- Gives a small toy's driving wheel its grip on wood, tile and laminate.
- Datum: the rim's inner face, measured outward along the axle.
- The rim is 17 mm across and 4 mm wide. A bead 18 mm across runs round it from 1.6 to 2.4 mm and slopes back to 17 mm at 1.2 and 2.8 mm.
- The axle runs 11 mm above the floor.
- The wheel's opening in the body leaves 0.6 mm on each side of the rim, and 11.5 mm ahead of and behind the axle.
- Above the axle, the fork that drives the legs passes 0.35 mm inboard of the rim's inner face.
- Drive force at the floor is 1 N running and 3.2 N at peak. When the toy spins on the spot, the wheel twists on the floor, and the drag of the tail roller pushes it sideways.
- A hand on the toy can press 50 N on each wheel.
- Number needed: 200,000 a year, two per toy.

Grip and staying on the rim are the whole job. Thermoplastic rubber grips hard floors and can be injection moulded in short cycles, with no curing.

The axle's height sets the 22 mm outside diameter. The inside copies the rim's profile at 97.5% of its diameter, so the tyre is stretched 2.5% when fitted and holds by its own tension, without glue. The groove that takes the bead stops it walking off sideways while the toy spins. That groove is an undercut, but rubber strips off the mould's core over a step of half a millimetre.

The section is 2.7 mm thick, or 2.2 mm over the bead. Both outer edges are rounded to 1 mm, so the tread scrubs over floor joints without a sharp edge to catch. It is exactly as wide as the rim, which keeps the full side clearance in the opening and beside the fork.

The model, in build123d:

```python
"""Tyre. Stretched over the rim. z runs outward along the axle from the toy's middle; the rim's inner face is at z = 17."""

from build123d import *

WHEEL_D = 22
RIM_D = 17
TYRE_W = 4
TRACK = 38
TYRE_STRETCH = 0.025
WHEEL_X = (TRACK - TYRE_W) / 2


def tyre_seat():
    """The rim's outline (r, z), with the bead that keeps the tyre on."""
    r, z = RIM_D / 2, WHEEL_X
    return [(r, z), (r, z + 1.2), (r + 0.5, z + 1.6), (r + 0.5, z + TYRE_W - 1.6), (r, z + TYRE_W - 1.2), (r, z + TYRE_W)]


with BuildPart() as tyre:
    with BuildSketch(Plane.XZ) as section:
        Polygon(*((r * (1 - TYRE_STRETCH), z) for r, z in tyre_seat()[::-1]), (WHEEL_D / 2, WHEEL_X), (WHEEL_D / 2, WHEEL_X + TYRE_W), align=None)
        fillet(section.vertices().group_by(Axis.X)[-1], 1)
    revolve(axis=Axis.Z)

result = tyre.part
```
